A drone's battery bay needs a front wall that stops the pack and carries a radio receiver on its outer face. Taking the middle of the wall's foot as datum, the bay floor's top is at 0 and the base plate's underside at 27 mm; the base is 2 mm thick with a slot 19.4 x 2.25 mm on the centre line, and the floor is 1.6 mm thick with two slots 6.35 x 2.35 mm centred at ±13.5 mm. Hexagon spacers leave 36.5 mm between them for the wall. The receiver, 21 wide, 4.5 thick and 14 mm high, stands from 1 to 15 mm up and is held by a closed rubber ring 1.6 mm wide; in a crash the pack pushes with about 6 N. The circuit-board workshop makes 3,000 a year.

A closed ring can only go on over a free end, and that settles the shape. I cut two gaps 2.5 mm wide up from the foot to 13 mm. Between them hangs a tongue 18 mm wide that ends 3 mm above the floor, with its corners rounded at 5 mm so that the ring slips on.

The wall is routed from 2 mm glass-epoxy, the workshop's own sheet. Even if the pack's 6 N met the tongue's tip, 10 mm from the root, the stress would be 60 / (18 x 2² / 6) = 5 MPa.

It is 35 mm wide, which leaves 0.75 mm to each spacer. A 19 mm tab fills the base's thickness, and two feet 4 mm wide go 1.5 mm into the floor. Held between base and floor, it needs no screws. Corner reliefs let the shoulders seat.

The model, in CadQuery:

```python
"""End wall. Closes the bay's front; the receiver's ring is slipped over its hanging tongue.
Drawn lying flat: x = 0 is the wall's middle, y the height above the bay floor's top, and z runs from the pack's face to the receiver's."""

from math import hypot
import cadquery as cq

PLATE_T = 2
RELIEF_R = 0.85  # at the roots of the tab and the feet
BAY_H = 27
WALL_W = 35
WALL_TAB = 19
WALL_FOOT_X, WALL_FOOT_H = 15.5, 1.5
WALL_TONGUE_W, WALL_GAP, WALL_GAP_H, WALL_TONGUE_LIFT, WALL_TONGUE_R = 18, 2.5, 13, 3, 5


def mirrored(half):
    """The points of an outline's right half, and their mirror images on the way back."""
    return half + [(-x, y) for x, y in reversed(half) if x]


def relief(x, y, dx, dy):
    """The centre of the relief in an inside corner, toward dx, dy. With dy = 0 it leaves the face across x flat right into the corner."""
    return x + dx * RELIEF_R / hypot(dx, dy), y + dy * RELIEF_R / hypot(dx, dy)


gap = WALL_TONGUE_W / 2 + WALL_GAP
half = [(WALL_TONGUE_W / 2, WALL_TONGUE_LIFT), (WALL_TONGUE_W / 2, WALL_GAP_H), (gap, WALL_GAP_H), (gap, -WALL_FOOT_H),
        (WALL_FOOT_X, -WALL_FOOT_H), (WALL_FOOT_X, 0), (WALL_W / 2, 0), (WALL_W / 2, BAY_H), (WALL_TAB / 2, BAY_H), (WALL_TAB / 2, BAY_H + PLATE_T)]
plate = (
    cq.Workplane("XY")
    .polyline(mirrored(half)).close()
    .extrude(PLATE_T)
    .edges("|Z").filter(lambda e: abs(e.Center().y - WALL_TONGUE_LIFT) < 0.01)
    .fillet(WALL_TONGUE_R)
    .edges("|Z").filter(lambda e: abs(e.Center().y - WALL_GAP_H) < 0.01)
    .fillet(1)
)
reliefs = (
    cq.Workplane("XY")
    .pushPoints([p for i in (-1, 1) for p in (relief(i * WALL_TAB / 2, BAY_H, i, 1), relief(i * WALL_FOOT_X, 0, i, -1))])
    .circle(RELIEF_R)
    .extrude(PLATE_T)
)

result = plate.cut(reliefs)
```
